- Two of these hold a small drone above its skids, one each side.
- Datum: the floor of the lower fitting's seat, distances up the strut. That seat is 16.05 mm across and grips 20 mm. The upper fitting has the same bore, grips 22 mm, and its seat ends at 188.
- Each fitting has a 2 mm pin across it, 8 mm in from its seat's floor. Both pins lie in the plane in which the strut leans, and they alone set the skid square to the body.
- The strut leans 20 degrees from vertical. A hard landing puts 300 N upward on the skid's axis, 8 mm below the datum.
- Low mass matters; dry use.
- 400 a year.

Bending from the lean governs. The upper fitting's mouth is 174 mm from the skid's axis, so the lever is 174 x sin 20° = 59.5 mm and the moment 17.9 N m. A 16 mm tube with a 0.7 mm wall has a section modulus of 123 mm³ and sees 145 MPa, plus about 8 MPa of compression. 7075-T6 yields near 500 MPa, so the thin wall has ample strength and saves mass.

The tube is sawn to 188 mm, to stand on both seats, then anodised. One jig drills both 2 mm pin holes through it in the same plane. Any twist between them would turn the skid, so they are never drilled in separate set-ups.

The part in OpenSCAD (millimetres):

```openscad
// Strut.

$fn = 96;

TUBE_D = 16;
STRUT_L = 188;
GEAR_WALL = 0.7;
SPRING_PIN_D = 2;
STRUT_PIN_AT = 8;

eps = 0.01;

// For a spring pin along x.
module pin_hole(z) {
    translate([-TUBE_D, 0, z])
        rotate([0, 90, 0])
            cylinder(d = SPRING_PIN_D, h = 2 * TUBE_D);
}

module strut() {
    difference() {
        cylinder(d = TUBE_D, h = STRUT_L);
        translate([0, 0, -eps])
            cylinder(r = TUBE_D / 2 - GEAR_WALL, h = STRUT_L + 2 * eps);
        pin_hole(STRUT_PIN_AT);
        pin_hole(STRUT_L - STRUT_PIN_AT);
    }
}

strut();
```
